The rubber grips on a trolley's crossbar can creep outward when hands are wet, so each needs a retainer at its outer end.

The crossbar is a painted aluminium tube, 22 mm outside with a 2 mm wall. The grip is 28 mm across at its end, with a palm wing that reaches 17 mm from the centre on one side, and stops 9 mm short of the tube's end. An end plug with a 27 mm flange closes the tube, so the retainer fills that 9 mm. Take the worst case as the whole 130 N of a hard push acting along the tube on one grip.

Staff must be able to take it off with a small hex key to change a grip. It sits under the edge of the hand, so no screw may stand proud. Rain and sweat. 3,000 a year.

A plain ring does this, turned from 6061 bar and parted off at 9 mm to fill the gap between grip and plug. Aluminium doesn't rust on the painted tube.

The bore is 22.4. One of 22.1 would slide over a bare 22 mm tube but not over this painted one: a coat of 0.06 to 0.1 mm a side brings the tube to between 22.12 and 22.2. At 22.4 there is room for the tube's own tolerance too. The outside is 29, half a millimetre proud of the grip's end except at the palm wing, so all of the rubber's end but the outer part of the wing bears on its flat face, which is 28 across inside the chamfer.

That leaves a 3.3 mm wall, enough for one radial M3 thread. A set screw 3 mm long bites the tube and still ends below the surface, so the hand feels no screw. It would feel the ring's outer edges if they were square, for the ring stands 0.5 mm proud of the rubber and 1 mm proud of the plug. So both have a 0.5 mm chamfer, which starts level with the rubber at one end and leaves a blunt 0.5 mm step at the plug. I chose it over glue because the ring has to come off for a new grip. Its hold against 130 N on a painted tube should be tested.

The model, in FreeCAD:

```python
"""Grip ring."""

import FreeCAD as App
import Part
from FreeCAD import Vector

RING_D, RING_BORE, RING_LENGTH, RING_CHAMFER = 29, 22.4, 9, 0.5  # the bore clears the crossbar's paint


def bush_of(outside, bore, length):
    return Part.makeCylinder(outside / 2, length).cut(Part.makeCylinder(bore / 2, length))


ring = bush_of(RING_D, RING_BORE, RING_LENGTH)
outer_edges = sorted(ring.Edges, key=lambda e: e.Length)[-2:]
ring = ring.makeChamfer(RING_CHAMFER, outer_edges)  # the two outer edges, which lie under the hand
hole = Part.makeCylinder(1.5, 6 + 1, Vector(RING_D / 2 + 1, 0, RING_LENGTH / 2), Vector(-1, 0, 0))
ring = ring.cut(hole)

result = ring
Part.show(result)
```
